Our 9-inch touch panel hangs on a clamp block behind it. Design the piece that joins the two; we use 25 a year.

From the panel's centre: its back has four M4 threads on a 75 mm square (VESA 75). The panel is 245 mm wide, 151 mm high and weighs 1.15 kg. The block's front face is 40 mm wide and 36 mm high, centred, with two M4 threads 13 mm left and right of the centre.

The panel's back is flat there, so nothing may stand out toward it. An operator may press the panel's side edge with 30 N. The panel has to come off with the block left in place.

Two hole patterns and a flat front leave a simple plate. I make it 93 mm square, which leaves 9 mm outside the centres of the VESA holes, and round its corners to 8 mm.

Pressing the panel's edge, 122 mm from the centre, bends the plate at the side of the block. There the moment is 30 × (122 − 20) = 3.1 N m. With a section 93 × 6 mm the stress is about 5.5 MPa, so 6 mm of 6061-T6 is strong enough.

That thickness also sinks the heads of the two block screws, which enter from the panel's side and must lie flush. The four panel screws enter from behind through plain 4.5 mm holes. They lie well outside the block, where a key reaches them, so the panel comes off alone. Laser cutting and a drill jig make the plate, and it is anodised black.

The model, in OpenSCAD:

```openscad
// Screen plate. The panel's centre lies at x = 0, z = 383, and its back at y = 120; Y runs to the rear, Z up.

$fn = 96;
eps = 0.01;

SCREEN_Z = 383;
SCREEN_Y = 120;
VESA = 75;
CLEAR = 4.5;        // M4 clearance hole
SUNK_HEAD = 8.96;   // M4 countersunk head
BLOCK_PITCH = 26;
SIDE = VESA + 18;
THICKNESS = 6;
CORNER_R = 8;


function pair(pitch, middle = 0) = [middle - pitch / 2, middle + pitch / 2];

module rounded_square(side, r) {
    offset(r = r) square(side - 2 * r, center = true);
}

module clearance() {
    translate([0, 0, -eps]) cylinder(d = CLEAR, h = THICKNESS + 2 * eps);
}

// A 90 degree countersink, open towards -z.
module countersink() {
    r = SUNK_HEAD / 2;
    translate([0, 0, -eps]) cylinder(r1 = r + eps, r2 = 0, h = r + eps);
}

// The plate stands upright, its front face at SCREEN_Y.
translate([0, SCREEN_Y, SCREEN_Z]) rotate([-90, 0, 0])
difference() {
    linear_extrude(THICKNESS) rounded_square(SIDE, CORNER_R);

    // VESA screws
    for (x = pair(VESA), y = pair(VESA))
        translate([x, y, 0]) clearance();

    // Screen block screws, sunk into the front
    for (x = pair(BLOCK_PITCH))
        translate([x, 0, 0]) {
            clearance();
            countersink();
        }
}
```
